- What it does: turns back the heat that radiates from the rear of a crucible heater in vacuum.
- Where: inside a tube of 48.8 mm bore, square to its axis. Positions are from that axis.
- Held by: three 1.5 mm wires at a radius of 22.5 mm, at 59.7°, 180° and 300.3°, each with 2.5 mm ceramic beads above and below.
- Passing through: two 3 mm rods at (0, ±16.5) that slide 5 mm; 2.5 mm ceramic sheaths at (0, 0) and (−16.5, 3.95); four bare 1.5 mm heater leads at x = 19.6 and 22.15, y = ±3.95, at up to 40 V.
- Load: its own weight.
- Heat: the crucible runs at 700 °C and the heater wire hotter; 1e-10 mbar.
- Needed: 40 a year.

A shield needs a bright surface and little mass, so this is a flat disk of 0.5 mm tantalum, which stands the heater's temperature in vacuum. Laser cutting makes the outline without a tool.

The disk is 48.5 mm across, 0.15 mm clear of the tube all round, so little heat slips past the edge. The three wire holes are 1.7 mm, small enough for the 2.5 mm beads to keep the sheet between them.

The live leads get no holes of their own. One rounded notch, 14 mm wide and 6.5 mm deep, clears all four by at least 1.1 mm. Four close-fitting holes would each risk a short to the metal.

The sliding rods and the off-axis sheath pass through 4 mm holes. The central sheath has a closer one of 2.7 mm, which keeps the opening under the crucible small.

The part in FreeCAD (millimetres):

```python
"""Base shield."""

import FreeCAD as App
import Part
from FreeCAD import Vector
from math import asin, cos, degrees, hypot, radians, sin

SHEET_PLAY = 0.2
PORT_X = 18
PORT_ANGLE = 18
PIN_PITCH = 7.9
BEAD_D = 2.5
LEAD_Y = PIN_PITCH / 2
OUTER_X = PORT_X + LEAD_Y / cos(radians(PORT_ANGLE))
RING_D = 48.5
SHIELD_T = 0.5
NOTCH_W = 14
NOTCH_DEPTH = 6.5
NOTCH_R = 2
NOZZLE_WIRE_R = hypot(OUTER_X, LEAD_Y)
NOZZLE_PLACES = 49
TIE_PLACES = (7, 24, 41)
TIE_D = 1.5
SENSOR_X = 16.5
ROD_D = 3
ROD_Y = 16.5


def circle_of(r, n, start=0):
    return [(r * cos(radians(start + 360 * k / n)), r * sin(radians(start + 360 * k / n))) for k in range(n)]


def wire_circle(r, n):
    """Where a filament passes through its rings; the first and last pass run on to its leads."""
    start = degrees(asin(LEAD_Y / r))
    return [circle_of(r, 1, start + k * (360 - 2 * start) / (n - 1))[0] for k in range(n)]


RODS = circle_of(ROD_Y, 2, 90)
NOZZLE_SENSOR, CRUCIBLE_SENSOR = (-SENSOR_X, LEAD_Y), (0, 0)
NOZZLE_CIRCLE = wire_circle(NOZZLE_WIRE_R, NOZZLE_PLACES)
TIES = [NOZZLE_CIRCLE[k] for k in TIE_PLACES]


def holes(d, places):
    return [Part.makeCylinder(d / 2, 400, Vector(x, y, -200)) for x, y in places]


TIE_HOLE, SHEATH_HOLE = TIE_D + SHEET_PLAY, BEAD_D + SHEET_PLAY
CAGE_HOLES = {TIE_HOLE: TIES, ROD_D + 1: [*RODS, NOZZLE_SENSOR]}
SHIELD_HOLES = CAGE_HOLES | {SHEATH_HOLE: [CRUCIBLE_SENSOR]}

shield = Part.makeCylinder(RING_D / 2, SHIELD_T)

# clears the four heater leads
notch = Part.makeBox(2 * NOTCH_DEPTH, NOTCH_W, SHIELD_T, Vector(RING_D / 2 - NOTCH_DEPTH, -NOTCH_W / 2, 0))
notch = notch.makeFillet(NOTCH_R, [e for e in notch.Edges if abs(e.Length - SHIELD_T) < 1e-6])
shield = shield.cut(notch)

for d, places in SHIELD_HOLES.items():
    shield = shield.cut(holes(d, places))

result = shield
Part.show(result)
```
